Under each wing of the drone runs a short beam with a detachable rotor arm at either end. Please design that beam. Measure fore and aft from its middle.

The arms' sockets have 17.9 mm square plugs, 18 mm long, which are bonded into the beam; their shoulders stand 300 mm apart. The wing's flat underside lies on top, with captive M4 nuts above it at 74 mm forward and 75 mm aft. A light plastic pod is held from below by M3 screws at 88 mm forward and 62 mm aft, and must come off for service. Three 3.5 mm motor leads enter from below at 120 mm forward and again at 112 mm aft, then run out through the sockets. Motor controllers lie beneath, so stay within 24 mm of the wing. A rotor pulls up with as much as 34 N, 248 mm beyond the front end or 201 mm beyond the rear. 1,000 a year.

Square plugs and internal leads ask for a square tube. Standard 20 x 20 x 1 mm section in 6063-T6 gives an 18 mm bore, so the plugs have 0.1 mm for glue. It is sawn to 300 mm, drilled in a jig and anodised.

The wing screws clamp only the top wall. Each passes a 4.3 mm hole there, and an 8 mm hole in the bottom wall lets its head in, so tightening can't crush the tube. A 1 mm wall is too thin for an M3 thread, so the pod's 5 mm holes take rivet nuts.

The leads enter through 14 mm holes, wide enough for grommets, placed outboard of all the screws. The front one is the weakest section, because it removes most of the bottom wall. There 34 N x 278 mm = 9.5 N m acts on 250 mm³, or 38 MPa. The alloy yields at about 170 MPa, so the 1 mm wall is enough.

The part in FreeCAD (millimetres):

```python
"""Boom centre."""

import FreeCAD as App
import Part
from FreeCAD import Vector

BOOM_Y = 160
BOOM_SIDE = 20
BOOM_WALL = 1
BOOM_L = 300
BOOM_SCREWS, POD_SCREWS, WIRE_HOLES, WIRE_HOLE_D = (86, 235), (72, 222), (40, 272), 14  # the leads enter outboard of all screws
BOOM_HOLE_D = 4.3
HEAD_HOLE_D = 8
RIVET_HOLE_D = 5


def rod(at, way, d, length):
    return Part.makeCylinder(d / 2, length, Vector(*at), Vector(*way))


def bar(side):
    return Part.makeBox(side, BOOM_L, side, Vector(-side / 2, -BOOM_L / 2, -side / 2))


boom = bar(BOOM_SIDE)
boom = boom.makeFillet(BOOM_WALL, [e for e in boom.Edges if e.Length > BOOM_L / 2])
boom = boom.cut(bar(BOOM_SIDE - 2 * BOOM_WALL))

holes = []
for y in BOOM_SCREWS:
    holes.append(rod((0, y - BOOM_Y, 0), (0, 0, 1), BOOM_HOLE_D, BOOM_SIDE))
    holes.append(rod((0, y - BOOM_Y, 0), (0, 0, -1), HEAD_HOLE_D, BOOM_SIDE))  # lets the screw's head in
for y in POD_SCREWS:
    holes.append(rod((0, y - BOOM_Y, 0), (0, 0, -1), RIVET_HOLE_D, BOOM_SIDE))
for y in WIRE_HOLES:
    holes.append(rod((0, y - BOOM_Y, 0), (0, 0, -1), WIRE_HOLE_D, BOOM_SIDE))

result = boom.cut(holes)
Part.show(result)
```
